- Drives the rubber track of a slope mower: 3 km/h at 75 rpm, 57 N m continuous, 100 N m peak, both directions.
- Track: 60 mm pitch, steel cords 6 mm outside the running face. Drive pockets are 35 mm long, 18 mm wide and 10 mm deep. Two rows of guide horns, 21 mm high, stand 27 mm apart at their roots.
- Datum: the track's middle plane, positive outboard.
- Shaft: 20 mm, with a 6 x 6 x 32 mm parallel key, from a shoulder at −22 mm to +15 mm. Beyond it are an M12 thread and a 30 mm washer.
- The gearbox's boss, 54 mm across, ends at −24 mm. Room round the teeth: up to 120 mm from the axis.
- Soil, stones and wet grass pass through the track.
- 1,200 a year.

3 km/h at 75 rpm is 667 mm per turn; 11 teeth at 60 mm pitch give 660 mm. The cords then run at a radius of 105 mm, and the rim under the track is at 99 mm.

Stones and reversals load the teeth with shocks, up to 100 / 0.105 = 950 N. Ductile iron bears that better than grey iron. Sand casting forms the teeth directly, because rubber pockets do not need machined flanks. The teeth are 16 mm wide in 18 mm pockets and stand about 8.6 mm high in 10 mm.

The mould parts at the track's middle, with 3° draft on hub and windows. Four 34 mm spokes in a 10 mm web save iron and let soil through.

The hub is 52 mm across and reaches from −22 to +16 mm, so the washer clamps it against the shoulder. At peak torque the key presses with 10 kN on 26 x 2.5 mm, about 150 MPa. Only the hub's faces, bore and keyway are machined.

The model, in CadQuery:

```python
"""Sprocket."""

from math import radians, tan
import cadquery as cq

LEAD_IN = 0.5
TEETH = 11
TOOTH_PHASE = 100
SPROCKET_R, TOOTH_R, TOOTH_ROOT, TOOTH_TIP, SPROCKET_W = 99, 108, 29, 17, 16
SPOKES, SPOKE_W, SPOKE_PHASE, WEB_T, WINDOW_R = 4, 34, 20, 10, (36, 70)
SPROCKET_HUB_D, SPROCKET_HUB = 52, (-22, 16)
OUTPUT_D, OUTPUT_KEY = 20, (6, 6, 32)  # key ISO 773
DRAFT = 3


def keyway_depth(d, key):
    return d / 2 + key[1] / 2 - 0.2


def drafted(face, height, draft):
    """A face on z = 0 drawn out to a height, narrowing by the draft angle."""
    base = face.outerWire()
    end = base.offset2D(-abs(height) * tan(radians(draft)), "intersection")[0]
    return cq.Solid.makeLoft([base, end.translate(cq.Vector(0, 0, height))])


def near(r, z):
    """The section's corners at (r, z) and (r, -z)."""
    return cq.selectors.BoxSelector((r - 0.5, -z - 0.5, -1), (r + 0.5, z + 0.5, 1))


def sprocket_casting():
    """z = 0 is the track's middle and the parting; +z is outboard."""
    slope, web, rim = tan(radians(DRAFT)), WEB_T / 2, SPROCKET_W / 2
    (low, high), hub = SPROCKET_HUB, SPROCKET_HUB_D / 2
    step = [(hub, web), (WINDOW_R[1] + 8, web), (WINDOW_R[1] + 11, rim), (TOOTH_R + 5, rim)]
    corners = [
        (0, high),
        (hub - (high - web) * slope, high),
        *step,
        *[(r, -z) for r, z in reversed(step)],
        (hub + (low + web) * slope, low),
        (0, low),
    ]
    corners.reverse()
    section = (
        cq.Sketch()
        .polygon([*corners, corners[0]])
        .vertices(near(hub, web))
        .fillet(4)
        .reset()
        .vertices(near(WINDOW_R[1] + 8, web))
        .fillet(3)
        .reset()
        .vertices(near(WINDOW_R[1] + 11, rim))
        .fillet(2)
        .reset()
    )
    root, tip = (SPROCKET_R - 4, TOOTH_ROOT / 2), (TOOTH_R - 0.4, TOOTH_TIP / 2)
    tooth = (
        cq.Sketch()
        .polygon([(root[0], -root[1]), (tip[0], -tip[1]), tip, root, (root[0], -root[1])])
        .vertices(">X")
        .fillet(3)
        .reset()
    )
    teeth = (
        cq.Sketch()
        .circle(SPROCKET_R)
        .parray(0, TOOTH_PHASE, 360, TEETH)
        .face(tooth)
        .reset()
        .clean()
    )
    windows = (
        cq.Sketch()
        .circle(WINDOW_R[1])
        .circle(WINDOW_R[0], mode="s")
        .parray(WINDOW_R[1] / 2 + 5, 0, 360, SPOKES)
        .rect(WINDOW_R[1], SPOKE_W, mode="s")
        .reset()
        .vertices()
        .fillet(5)
        .reset()
    )
    casting = (
        cq.Workplane("XY")
        .placeSketch(teeth)
        .extrude(30, taper=2)
        .union(drafted(next(iter(teeth)), -30, 2))
        .intersect(cq.Workplane("XZ").placeSketch(section).revolve(360, (0, 0, 0), (0, 1, 0)))
    )
    turn = cq.Location((0, 0, 0), (0, 0, 1), SPOKE_PHASE)
    for window in windows:
        for height in (rim, -rim):
            casting = casting.cut(drafted(window, height, -DRAFT).moved(turn))
    return casting


sprocket = (
    sprocket_casting()
    .cut(cq.Workplane("XY").circle(OUTPUT_D / 2).extrude(30, both=True))
    .faces("<Z or >Z")
    .edges(cq.selectors.RadiusNthSelector(0))
    .chamfer(LEAD_IN)
)

# the keyway, toward +x
keyway = cq.Workplane("XY").box(
    keyway_depth(OUTPUT_D, OUTPUT_KEY), OUTPUT_KEY[0], 60, centered=(False, True, True)
)

result = sprocket.cut(keyway)
```
